This plate closes the end of a heavy transporter's frame, carries its lamps and takes the link to a second vehicle.

Positions are sideways from the centreline and down from the deck's top face, in mm.

- Frame behind it: a deck 2,430 wide whose edges bend down with an outside radius of 36, and a central box 250 wide and 425 deep.
- Separate corner plates, welded on below 160 down, fill the space beside the box.
- Link bars pass through at 255 and 955 on each side, 80 down; each needs a 100 hole.
- Three lamps with 70 bodies, 80 down: two at 1,120 and 520 on one side, one at 1,120 on the other.
- Four 33 holes open into the central box, 80 either side of the centreline, 260 and 360 down; rubber plugs close them.
- Link force: 80 kN sideways or up and down, shared by four bars.
- Outdoors, knocked by loads and stands.
- 40 a year.

The outline follows what stands behind it: a band 2,430 mm wide and 160 mm deep across the deck, and a tongue 250 mm wide down to 425 mm over the central box. The top corners have the deck's 36 mm radius, so the edges meet flush. The inner corners are rounded at 30 mm to avoid a sharp notch where band meets tongue.

It is cut by plasma from 30 mm S355. Each link bar brings 20 kN, which presses on its hole with 20,000 / (100 x 30) = 7 MPa. Above and below each 100 mm hole 30 mm of plate remain.

The lamp holes are 71 mm, half a millimetre clear all round. Through 30 mm of plate a plasma cut can lean by more than that, so these three are cut undersize and bored to 71 mm. Four 33 mm holes in the tongue, 80 mm either side of the centreline, are drilled afterwards.

CAD program (CadQuery, mm):

```python
"""End plate."""

import cadquery as cq

DECK_L, DECK_W = 5600, 2430
DECK_T = 12
EDGE_R = 24
END_T, END_BAND = 30, 160
HALF_L, SIDE_Y = DECK_L / 2 - END_T, DECK_W / 2
SPINE_Y, SPINE_H = 125, 425
COUPLING_Y, COUPLING_D, END_ROW_Z = (255, 955), 100, -80
END_LAMP_Y = (-1120, -520, 1120)  # red, amber, white
LAMP_D = 70
PLUG_D = 33
END_PLUG_Y = 80
END_PLUG_Z = (-260, -360)

half = [(SIDE_Y, 0), (SIDE_Y, -END_BAND), (SPINE_Y, -END_BAND), (SPINE_Y, -SPINE_H)]
plate = (
    cq.Workplane("YZ")
    .workplane(offset=HALF_L)
    .polyline(half + [(-y, z) for y, z in reversed(half)])
    .close()
    .extrude(END_T)
)
plate = plate.edges("|X and >Z").fillet(EDGE_R + DECK_T)
plate = (
    plate.edges("|X")
    .edges(
        cq.selectors.BoxSelector(
            (HALF_L - 1, -SPINE_Y - 1, -END_BAND - 1),
            (HALF_L + END_T + 1, SPINE_Y + 1, -END_BAND + 1),
        )
    )
    .fillet(30)
)

holes = (
    cq.Workplane("YZ")
    .workplane(offset=HALF_L)
    .pushPoints([(side * y, END_ROW_Z) for y in COUPLING_Y for side in (1, -1)])
    .circle(COUPLING_D / 2)
    .pushPoints([(-y, END_ROW_Z) for y in END_LAMP_Y])
    .circle(LAMP_D / 2 + 0.5)
    .pushPoints([(side * END_PLUG_Y, z) for z in END_PLUG_Z for side in (1, -1)])
    .circle(PLUG_D / 2)
    .extrude(END_T)
)

result = plate.cut(holes)
```
